A filling machine doses salty, water-thin liquid into cartridges with two 3 mm ports, 10.5 mm apart. Each filling head has a small hub of stainless steel 316 that feeds two of these parts, one turned half round from the other. Design the part that leads liquid from the hub into one port.

- Datum: the hub's axis and its flat underside.
- The hub has an upright hole of 1.25 mm, centred 0.9 mm from the axis; the part enters it by 4 mm.
- The outlet must point straight down, 5.25 mm from the axis on the same side and 35 mm below the underside.
- At least the last 18 mm must be straight, to enter the port.
- Flow: 0.75 ml/s, with little pressure loss.
- Needed: 3,000 a year.

The inlet and outlet are both upright but 4.35 mm apart sideways, so the part is a tube with a crank. I cut it from drawn 316 capillary, which resists salt and matches the hub, and bend it on the tube bender.

The outside is 1.2 mm, an easy fit in the 1.25 mm hole, with 0.9 mm to spare on each side in the port. The wall is 0.2 mm, which leaves a 0.8 mm bore. Water at 0.75 ml/s through 40 mm of it loses 128 × 0.001 × 0.04 × 0.75e-6/(π × 0.0008⁴) = 3,000 Pa to friction. Getting it up to 1.5 m/s at the inlet takes about 2.3 × 1000 × 1.5²/2 = 2,600 Pa more. Together that is some 0.06 bar, which is still little.

The tube runs straight out of the hub for almost 2 mm before it bends, so the joint stays clear of the bend. It then leans out by 25 degrees and turns down again. Both bends have a 5 mm centre-line radius, about four diameters, which is gentle for so thin a wall. Some 21 mm of straight tip remain.

The model, in build123d:

```python
"""Needle. The origin is the centre of its upper end, 0.9 mm from the hub's axis and 4 mm above the hub's underside; x points away from the axis, z up."""

import math
from build123d import *

CUT = Mode.SUBTRACT
NEEDLE_D = 1.2
NEEDLE_ROOT = 0.9
NEEDLE_IN = 4
NEEDLE_OUT = 35
NEEDLE_GAP = 10.5
NEEDLE_ANGLE = 25
NEEDLE_R = 5
NEEDLE_WALL = 0.2


def needle_corners():
    """The needle's centre line in x and z: down from the hub, outward, and down to the tip."""
    out, knee = NEEDLE_GAP / 2 - NEEDLE_ROOT, -NEEDLE_IN - 3
    return [(0, 0), (0, knee), (out, knee - out / math.tan(math.radians(NEEDLE_ANGLE))), (out, -NEEDLE_IN - NEEDLE_OUT)]


with BuildPart() as part:
    with BuildLine(Plane.XZ):
        FilletPolyline(*needle_corners(), radius=NEEDLE_R)
    with BuildSketch():
        Circle(NEEDLE_D / 2)
        Circle(NEEDLE_D / 2 - NEEDLE_WALL, mode=CUT)
    sweep()

result = part.part
```
